We need the left cover for a tower of ten disc writers, removable from outside for repairs and letting in cooling air for two rear fans that draw about 16 l/s. Taking the tower's centre plane, the writers' front face and the deck as datums, the writers' edges are 74 mm out and they reach 170 mm back; M3 standoffs end 84 mm out, 15 mm back, at heights of 59 and 349 mm, and the base's side is 85 mm out. At the rear, a 1 mm gap at 263 to 264 mm back, between inner frame and back panel, has M3 screws through it 64 mm out at heights of 29, 194 and 359 mm; a hood begins at 381 mm, no opening may be wider than 5 mm, and 200 are made a year.

As a pure cover it bears nothing, so 1 mm steel is enough: cut by laser, folded twice and powder coated. The two folds stiffen the tall panel.

The front fold ends 0.3 mm from the writers' edges and hides the frame. The rear one is 29 mm wide and slips into the gap before the back panel, where the same three screws hold both. Two more screws go into the standoffs. The writers' own fixings belong to the inner frame, so taking this cover off disturbs nothing. Gaps of 0.5 mm at deck and hood allow for coating and bending errors.

Air enters through 29 slots of 60 × 4 mm, placed 27 to 87 mm behind the front, so that it has to run back along the writers. They open about 69 cm² together. Even if all 16 l/s came this way, it would pass at only 2.3 m/s.

The model, in build123d:

```python
"""Tower left. x counts from the tower's centre plane, with the left side at minus; the writers' front face is at y = 65 and the deck at z = 101."""

from build123d import *

CUT = Mode.SUBTRACT


def grid(us, vs):
    return [(u, v) for u in us for v in vs]


CLEAR = {2.5: 2.9, 3: 3.4, 3.5: 4, 4: 4.5, 5: 5.5}
BACK = 330
TOWER_T = 1
DECK_Z = 101
SEAM = 0.5
REACH = 139
TOWER_X = -REACH
TOWER_W = 170
TOWER_FRONT = 65
HOOD_Z = 482
HALF, TOWER_BACK = TOWER_W / 2, BACK - TOWER_T
DRIVE_BEZEL = (148, 41.8, 5)
BAY_HALF = DRIVE_BEZEL[0] / 2 + 0.3
BACK_X, BACK_ZS = 64, (130, 295, 460, 500, 545)
SKIN_SCREWS = grid([80], (160, 450))
SKIN_FOOT, SKIN_FOOT_Y, SKIN_FOOT_SCREWS = 17, (228, 322), grid([TOWER_X + HALF + 10], (241, 310))
SKIN_VENTS, SKIN_VENT = grid([122], range(126, 463, 12)), (60, 4)


def plane_x(x):
    return Plane.YZ.offset(x)


def plane_y(y):
    return Plane.XZ.offset(-y)


def plane_z(z):
    return Plane.XY.offset(z)


def block(xs, ys, zs, mode=Mode.ADD):
    with Locations((min(xs), min(ys), min(zs))):
        Box(*(max(s) - min(s) for s in (xs, ys, zs)), align=Align.MIN, mode=mode)


def rounds(plane, spots, d, length, mode=Mode.ADD):
    """Round bosses that rise from the plane, or sink behind it."""
    with Locations(*[plane.location * Pos(u, v, length / 2) for u, v in spots]):
        Cylinder(d / 2, abs(length), mode=mode)


def holes(plane, spots, d, depth=None):
    """Holes from the plane; without a depth they pierce a sheet that lies on either side of it."""
    rounds(plane if depth else plane.offset(-2.5), spots, d, depth or 5, CUT)


def folded(line, t):
    """The section of a sheet that lies to the left of the line, with an inside radius of its thickness."""
    points = [Vector(*p) for p in line]
    left = [Vector(a.Y - b.Y, b.X - a.X).normalized() for a, b in zip(points, points[1:])]
    other = [p + (m + n) * (t / (1 + m.dot(n))) for p, m, n in zip(points, left[:1] + left, left + left[-1:])]
    with BuildSketch() as section:
        Polygon(*points, *other[::-1], align=None)
        for k in range(1, len(points) - 1):
            outer, inner = (points[k], other[k])[::1 if left[k - 1].cross(left[k]).Z > 0 else -1]
            fillet(section.vertices().sort_by_distance(outer)[0], 2 * t)
            fillet(section.vertices().sort_by_distance(inner)[0], t)
    return section.sketch


def fold(axis, line, t, span):
    """A folded strip that runs along the axis; the line is in the two other coordinates."""
    plane = {"x": plane_x(min(span)), "y": plane_y(max(span)), "z": plane_z(min(span))}[axis]
    extrude(plane * folded(line, t), amount=max(span) - min(span), dir=plane.z_dir)


def window(plane, spots, size, radius):
    with BuildSketch(plane) as sketch:
        with Locations(*spots):
            RectangleRounded(*size, radius)
    extrude(sketch.sketch, amount=2.5, both=True, mode=CUT)


def for_side(part, side):
    """Pieces are drawn for the tower's right; the left one is its mirror."""
    return part if side > 0 else mirror(part, Plane.YZ)


side = -1

with BuildPart() as part:
    fold("z", [(BAY_HALF, TOWER_FRONT), (HALF, TOWER_FRONT), (HALF, TOWER_BACK), (BACK_X - 8, TOWER_BACK)], TOWER_T, (DECK_Z + SEAM, HOOD_Z - SEAM))
    holes(plane_x(HALF), SKIN_SCREWS, CLEAR[3])
    holes(plane_y(TOWER_BACK), grid([BACK_X], BACK_ZS[:3]), CLEAR[3])
    if side < 0:
        window(plane_x(HALF), SKIN_VENTS, SKIN_VENT, 1.9)
    else:
        block((HALF - TOWER_T, HALF), (SKIN_FOOT_Y[0] - 1.5, SKIN_FOOT_Y[1] + 1.5), (DECK_Z, DECK_Z + 4), CUT)
        fold("y", [(HALF - TOWER_T, DECK_Z + 10), (HALF - TOWER_T, DECK_Z), (HALF + SKIN_FOOT, DECK_Z)], TOWER_T, SKIN_FOOT_Y)
        window(plane_z(DECK_Z), [(x - TOWER_X, y) for x, y in SKIN_FOOT_SCREWS], (CLEAR[3] + 4, CLEAR[3]), 1.6)

result = for_side(part.part, side)
```
